- Outer end of a robot arm: carries the gripper, and houses the circuit board and socket that feed it.
- Datum: the face toward the arm, z = 0; the gripper's face is at z = −29.
- Gripper, to ISO 9409-1-50-4-M6: four M6 threads, 6 mm deep, on 50 mm at 45°; a 6 mm dowel hole, 6 mm deep, on that circle at 0°; a centring recess 31.5 H7, 8 mm deep; a spigot 63 h7, 7 mm high.
- Arm side: a ring 75 mm across with a 54.96 mm collar, 1.5 mm high, and twelve M2.5 countersunk screws on 64 mm, from 15°, that reach 4.5 mm in.
- Board: 54 mm across and 2 mm thick, with three M2.5 screws on 46 mm at 90°, 180° and 270°. Elsewhere its underside needs 1 mm to any metal.
- Socket: M8 × 0.5 panel thread, radial, at 0° and z = −7; its leads go to the board's upper side.
- Load: 5 kg, up to 34 N m. IP54.
- 2,000 a year.

Almost everything here is concentric, so I turn it from 6061 bar, then mill, drill and tap. The body is 75 mm across like the ring, and steps down to the 63 mm spigot.

The board's room is 55 mm across and takes the ring's collar. Its ledge lies 15 mm deep, so the board's top is at z = −13 and the socket's 8 mm hole, which reaches down to z = −11, brings the leads in above it. The wall round the room is 10 mm thick and holds the twelve M2.5 threads.

Between the three board screws the ledge is milled 2 mm lower. The board then rests on three pads, and its tracks stay clear of the metal. Under these pockets the M6 holes, with their drill points, still leave 2.5 mm, so they do not break through and let water in. In the middle, a 3 mm floor separates the room from the centring recess.

The model, in build123d:

```python
"""Tool flange."""

import itertools
from build123d import *

TOOL_FACE = 94
PITCH = {2: 0.4, 2.5: 0.45, 3: 0.5, 4: 0.7, 6: 1}
TAP_DRILL = {2: 1.6, 2.5: 2.05, 3: 2.5, 4: 3.3, 6: 5}
POINT = 0.3  # height of a drill's point, in diameters
LEAD = 0.4  # lead-in chamfers
CLOSE = 0.005  # comes off the radius of the pilots that centre the cam and the output encoder
BAND_WIDTH = 5.3
WHEEL = 1.52
THRUST_WASHER = 0.91
PIN_HEAD_D = 9
CUSHION_D = 10
READER = (9, 8)
ENCODER_RING = 4
ENCODER_GAP = 0.3
MOTOR_TRACK, OUTPUT_TRACK, RING_COLLAR = 0.5, 5.5, 4  # the encoder rings' heights over the carrier, and that of the set screw's collar


class Module:
    """Sizes of a joint module, large or small. Its axis is z, with the cap up and the output down; its side flange faces +x."""

    def __init__(m, name):
        def size(large, small):
            return large if name == "Large" else small

        m.name = name
        m.rated, m.peak, m.speed = size((133, 207, 223), (13.5, 34, 237))

        # Outside
        m.barrel = size(59.5, 38.5)
        m.neck = m.barrel - 1  # side boss, and the barrel below the arched step
        m.out = size(71, 54)  # centre to the output coupling
        m.side = size(69.5, 48.5)  # centre to the side flange
        m.end = size(56, 44)  # centre to the housing's open end
        m.top = size(81, 60.5)
        m.rim = size(44.5, 29)  # height of the slanted rim on the axis
        m.blend = size(6, 4)
        m.arch = size(26, 18)  # height of the arched step
        m.crown, m.cap_wall = size((57, 2.6), (37.3, 2.2))  # the cap's radius at its top, and its wall
        m.facet_from, m.facet_drop = size((32, 5), (26, 3.5))
        m.plateau, m.plateau_step = size((52.5, 1.5), (33.5, 1.2))  # the raised field between the facets
        m.cap_circle, m.cap_angles = size((47, (0, 120, 240)), (31, (60, 180, 300)))
        m.cap_seat = m.top - size(4, 3.5)

        # Coupling
        m.bolt = size(4, 3)
        m.bolt_circle = size(50, 31)
        m.bolt_length, m.bolt_thread = size((18, 9.6), (12, 6.2))
        m.eye = size(8.6, 6.8)
        m.spigot = size(56, 36)
        m.recess = size(6.5, 5.5)
        m.grip = size(9, 7)  # thickness of the keyhole flange
        m.groove_r = size(44, 26.3)  # in its face
        m.face = -m.out - m.recess
        m.ribs = size((15, 17.5, 42, 44.5, 55), (9.5, 11.5, 25.5, 28, 34))  # edges of the side flange's rings
        m.rib, m.boss = size((2.5, 8), (2, 6))
        m.channel = size(16, 11)  # wire way from the centre to the window
        m.band_at = -m.out + size(1.6, 0.9)
        m.band_width = size(7.7, BAND_WIDTH)
        m.band_stretch = size(0.5, 0.25)
        m.slide_wall = size(1.2, 0.9)

        # Reducer
        m.gear_r = size(55, 35)
        m.gear_seat = size(-31.5, -26.5)
        m.brim = size(3.5, 2.5)
        m.race = size(20, 14)
        m.race_r = size(45, 27)
        m.gear_circle = size(51, 32)
        m.gear_screws, m.gear_thread = size((12, 9.3), (8, 7.3))
        m.pitch_r = size(31.75, 17.8)
        m.spline_r, m.spline, m.spline_circle = size((42.5, 10, 38.5), (25, 6, 22))
        m.spline_screws = size(16, 8)
        m.race_at = m.gear_seat - m.brim - m.race
        m.spline_at = m.race_at - 1 - m.spline
        m.cam_at = m.spline_at + 0.5
        m.cam_hub = size(-46, -35)
        m.clamp_at = -m.end - size(6.5, 4.5)
        m.clamp_screw, m.output_screw = size((35, 25), (25, 16))

        # Shafts, bearings (bore, outside, width) and seal
        m.front, m.front_name = size(((25, 37, 7), 6805), ((15, 24, 5), 6802))
        m.rear, m.rear_name = size(((25, 37, 7), 6805), ((17, 26, 5), 6803))
        m.tail, m.tail_name = size(((17, 23, 4), 6703), ((10, 15, 4), 6700))  # in the rotor's end, under the output encoder
        m.cam_bore = size(25, 15)
        m.seal = size((30, 47), (17, 30))
        m.rotor_bore = size(19, 11)
        m.wire_bore = size(14, 8)
        m.bush_hole, m.bush_bore = size((12, 6), (6, 4.2))
        m.tube_r = m.tail[0] / 2 - CLOSE
        m.hub_r = size(19, 14)
        m.hub_circle = m.hub_r - 3.5
        m.hub_top = m.cam_at + m.front[2]

        # O-rings of the grease room (bore, cord): at the flexspline's brim, the circular spline and the hub. The reducer comes sealed between its own rings
        m.brim_ring = size((92, 1.5), (54, 1.5))
        m.spline_ring = size((66, 1.5), (36.5, 1))
        m.hub_ring = size((23, 1), (13, 1))
        m.hub_ring_at = m.spline_at - 3

        # Motor
        m.stator_r, m.air_r, m.magnet_bore = size((42.5, 31.5, 51), (25, 17.5, 26))
        m.stator_at, m.stack, m.end_turns = size((-14, 23, 5.5), (-11, 14, 4))
        m.motor_wire, m.amps = size(("AWG14 PTFE", 19), ("AWG24 PTFE", 2.6))
        m.motor_rpm = 5000  # unloaded on 48 V; the joint's full speed takes 3754 (large) or 3990
        m.motor_torque = size(2.1, 0.25)  # the large one gives 138 N m, after 0.15 of drag and a reducer of 70%
        m.stator_top = m.stator_at + m.stack
        m.sleeve = m.stator_r + size(3.5, 2.5)
        m.wall_r = m.barrel - size(3, 2.6)  # inside, at the top of the rim
        m.floor = m.gear_seat + 4

        # Brake
        m.deck = size(17, 7)  # the carrier and the brake pin's head stand here
        m.pin = size((49, 150), (28.5, 135))  # radius, angle
        m.cushioned, m.pin_boss = size((True, CUSHION_D + 5), (False, PIN_HEAD_D))
        m.wheel_at = m.deck + 3
        m.wheel_r = m.pin[0] - 1.5
        m.wheel_root, m.wheel_tip = size(((24, 5, 12), 1.5), ((15, 2.6, 8), 1.2))  # a point's start, half width and fillet; half its tip
        m.clutch_force, m.clutch_travel = size((620, 2.3), (70, 1.3))  # the travel is from the wave washer's free height to its fitted one
        m.wheel_bore, m.wheel_hub, m.wheel_flats = size((30, 21, 28), (20, 14.5, 18.4))
        m.clutch_d, m.wave = size((39, 3.3), (26, 1.2))  # outside of the washers; fitted height of the wave washer
        m.waves, m.wave_turns, m.wave_strip = size((3, 6, 0.45), (3, 2, 0.3))
        m.wave_at = m.wheel_at - THRUST_WASHER - m.wave
        m.clip_groove, m.clip = size((28.6, 1.5), (19, 1.2))  # DIN 471
        m.clip_at = m.wheel_at + WHEEL + THRUST_WASHER

        # Carrier, encoders and board
        m.shelf = size(35, 25)
        m.carrier_r = size(54.6, 34.3)
        m.pilot = m.carrier_r - 0.7
        m.rear_at = size(27, 17.5)
        m.leg_r, m.leg_angles = size((51.2, (90, 210, 330)), (30.5, (90, 225, 315)))
        m.bus_gate, m.motor_gate, m.gate = size((22, 270, 16), (0, 270, 12))  # wire notches: two angles, width
        m.post_r, m.post_angles, m.post = size((33, (90, 215, 335), 20), (20.5, (100, 243, 338), 15))
        m.standoff = size(40, 30)
        m.encoder_r = size(19, 13)
        m.reader_angles = size((55, 183), (32, 203))  # motor, output
        m.reader_r = m.encoder_r + ENCODER_GAP + READER[0] / 2
        m.board_r = size(53, 34)
        m.notch_r, m.notch_angles = m.board_r - size(7, 5), size((m.bus_gate, m.motor_gate), (m.bus_gate,))
        m.board_at = m.shelf + m.post
        m.tail_at = m.shelf + MOTOR_TRACK + ENCODER_RING - m.tail[2]
        m.tube_top = m.shelf + OUTPUT_TRACK + ENCODER_RING + RING_COLLAR

        # The board's sockets: radius, angle and the way each faces
        m.sockets = {
            "J1": size((25, 22, 22), (13.5, 13, 0)),  # 48 V, toward the side flange
            "J2": size((39, 165, 345), (26.5, 127, 307)),  # 48 V, toward the hollow shaft
            "J3": size((40, 40, 22), (26, 30, 0)),  # CAN, toward the side flange
            "J4": size((22, 350, 0), (22, 312, 312)),  # CAN, for the wires in the hollow shaft, but facing outward
            "J5": (*size((35.5, 270), (21.3, 277)), m.motor_gate),  # motor: a terminal on top (large), or a socket underneath that opens outward, over the housing's rim
            "J6": size((49, 103, 103), (30, 100, 100)),  # motor encoder; from here on they hang under the board's edge, where the housing's rim is low
            "J7": size((49, 198, 198), (30, 218, 218)),  # output encoder
            "J8": size((49, 180, 180), (30, 198, 198)),  # brake
        }
        m.bundle_r, m.tie_aside = size((3, 0), (2.4, 3))  # the bus's radius, and its tie's place in the board's notch, in line with the terminal
        m.leads = size((65, 36, 50, 32), (46, 42, 44, 20))  # free lengths: motor, brake and the two encoders
        m.shaft_branches = size((39, 38), (26, 32))  # and of 48 V and CAN, from the board to their bundles
        m.edge_branches = size((9.5, 42), (7.3, 32))


SMALL = Module("Small")
DOWEL = 6
TOOL_R = 37.5
TOOL_RING = 11
TOOL_BODY = TOOL_FACE - SMALL.out - TOOL_RING
ISO_SPIGOT, ISO_SPIGOT_HEIGHT, ISO_RECESS, ISO_RECESS_DEPTH, ISO_CIRCLE, ISO_DEPTH = 63, 7, 31.5, 8, 25, 6
TOOL_ROOM, TOOL_LEDGE, TOOL_FLOOR, TOOL_SCREW_CIRCLE = 27.5, 15, 18, 32
TOOL_THREAD = 5.5
TOOL_BOARD_CIRCLE = 23
TOOL_BOARD_ANGLES = (90, 180, 270)
TOOL_RELIEF_R, TOOL_RELIEF, TOOL_RELIEF_DEPTH, TOOL_PAD = 23.3, 8, 2, 18  # where the ledge is milled down, the cutter's centre stops at this angle from each screw
PORT_DEPTH = 7
PORT_D = 8


def at(radius, angle, z=0):
    """A place on a circle, with its x pointing outward."""
    return Rot(0, 0, angle) * Pos(radius, 0, z)


def around(radius, count, z=0, first=0):
    return [at(radius, first + 360 * k / count, z) for k in range(count)]


def flipped(places):
    return [place * Rot(180, 0, 0) for place in places]


def radial(radius, angle, z):
    """A place on a cylinder, with its z pointing outward."""
    return at(radius, angle, z) * Rot(0, 90, 0)


def turned(outline, mode=Mode.ADD, rounds=0):
    """Revolves an outline of (radius, z) about z."""
    with BuildSketch(Plane.XZ) as half:
        Polygon(*outline, align=None)
        if rounds:
            fillet([v for v in half.vertices() if v.X > 0], rounds)
    return revolve(half.sketch, Axis.Z, mode=mode)


def bored(places, outline, mode=Mode.SUBTRACT):
    """Cuts a hole of that outline at each place, down its z."""
    with BuildPart() as tool:
        turned([(0, outline[0][1]), *outline, *([(0, outline[-1][1])] if outline[-1][0] else [])])
    with Locations(*places):
        add(tool.part, mode=mode)


def tapped(places, d, depth, mode=Mode.SUBTRACT):
    """Blind threads, drilled two pitches deeper."""
    core, floor = TAP_DRILL[d], depth + 2 * PITCH[d]
    bored(places, [(d / 2, 0), (d / 2, -depth), (core / 2, -depth), (core / 2, -floor), (0, -floor - POINT * core)], mode)


def reamed(places, d, depth, mode=Mode.SUBTRACT):
    """Blind holes for pins, drilled a little deeper."""
    bored(places, [(d / 2, 0), (d / 2, -depth), (d / 2 - 0.1, -depth), (d / 2 - 0.1, -depth - 0.6)], mode)


TOOL_PORT = radial(TOOL_R - 0.7, 0, -PORT_DEPTH)


def tool_screws(z):
    return around(TOOL_SCREW_CIRCLE, 12, z, 15)


def tool_board_screws(z):
    return [at(TOOL_BOARD_CIRCLE, a, z) for a in TOOL_BOARD_ANGLES]


def tool_body_outline():
    """Outside, the board's room and the centring recess, each from its open end."""
    spigot, step, recess = ISO_SPIGOT / 2, ISO_SPIGOT_HEIGHT - TOOL_BODY, ISO_RECESS / 2
    return ([(TOOL_R - 0.3, 0), (TOOL_R, -0.3), (TOOL_R, step + 1), (TOOL_R - 1, step), (spigot, step), (spigot, 0.5 - TOOL_BODY), (spigot - 0.5, -TOOL_BODY)],
            [(TOOL_ROOM + LEAD, 0), (TOOL_ROOM, -LEAD), (TOOL_ROOM, -TOOL_LEDGE), (TOOL_BOARD_CIRCLE - 3, -TOOL_LEDGE), (TOOL_BOARD_CIRCLE - 3, -TOOL_FLOOR), (0, -TOOL_FLOOR)],
            [(recess + 0.5, -TOOL_BODY), (recess, 0.5 - TOOL_BODY), (recess, ISO_RECESS_DEPTH - TOOL_BODY), (0, ISO_RECESS_DEPTH - TOOL_BODY)])


def ledge_reliefs():
    """First and last angle of each slot that lowers the ledge, so that the board stands on three pads, clear of its tracks."""
    return [(a + TOOL_PAD, b - TOOL_PAD) for a, b in itertools.pairwise([*TOOL_BOARD_ANGLES, TOOL_BOARD_ANGLES[0] + 360])]


outside, room, recess = tool_body_outline()
with BuildPart() as body:
    turned(outside + recess + room[::-1])
    with BuildSketch(Plane.XY.offset(-TOOL_LEDGE)):
        for first, last in ledge_reliefs():
            SlotArc(Edge.make_circle(TOOL_RELIEF_R, start_angle=first, end_angle=last), TOOL_RELIEF)
    extrude(amount=TOOL_RELIEF_DEPTH, dir=(0, 0, -1), mode=Mode.SUBTRACT)
    tapped(flipped(around(ISO_CIRCLE, 4, -TOOL_BODY, 45)), 6, ISO_DEPTH)
    reamed(flipped([at(ISO_CIRCLE, 0, -TOOL_BODY)]), DOWEL, ISO_DEPTH)
    tapped(tool_screws(0), 2.5, TOOL_THREAD)
    tapped(tool_board_screws(-TOOL_LEDGE), 2.5, TOOL_THREAD)
    bored([TOOL_PORT], [(7, 1), (7, 0), (PORT_D / 2, 0), (PORT_D / 2, TOOL_ROOM - TOOL_R - 1)])

result = body.part
```
